A two-fingered robot hand has to hold 1 kg by friction, upright, without scratching what it grips. Each hard plastic finger offers a flat inner face at its tip, 48 mm wide and 23 mm high, with a small window in it about 16 mm high and up to 14 mm wide; when the hand shuts, the two faces stop 3.2 mm apart. The fingers swing open on hinges at their roots, by up to 22 degrees each, so the faces are parallel only when shut and spread toward the tips. The gripping part on each face sees about 15 N of steady squeeze and up to 40 N when the drive stalls, indoors, with hand grease and cleaning agents on it. 160 are used a year, and worn ones should be easy to replace.

What the hand lacks is grip, so the part is simply a layer of rubber. With a friction of about 0.6 on two faces, 1 kg needs 9.81 / (2 × 0.6) = 8.2 N of squeeze, and 15 N is there. That is for parallel faces. At full swing they also push a round thing, such as a bottle standing between level fingers, out toward the tips: it needs 9.81 / (2 × √(0.6² − tan² 22°)) = 11.1 N, which 15 N still covers.

NBR stands up to grease. I cut it by laser from 1.5 mm sheet, which needs no tool. Two pads of 1.5 mm fill 3.0 of the 3.2 mm between the shut faces, so they almost meet and can still grip something as thin as a bank card.

The pad is 44 by 22 mm and stays inside the face on both sides, so its edges don't catch. Corners of 2 mm radius are harder to peel up than sharp ones. At 40 N the pressure is 40 / 968 = 0.04 MPa, which hardly squashes it.

It is glued on flat. The window takes less than a fifth of the glued area and shows the rubber from outside. A worn pad is peeled off and a new one glued in its place.

The model, in FreeCAD:

```python
"""Finger pad."""

import FreeCAD as App
import Part
from FreeCAD import Vector

PAD = (44, 22, 1.5)

pad = Part.makeBox(*PAD, Vector(-PAD[0] / 2, -PAD[1] / 2, 0))
corners = [e for e in pad.Edges if abs(e.BoundBox.ZLength - PAD[2]) < 0.01]
pad = pad.makeFillet(2, corners)

result = pad
Part.show(result)
```
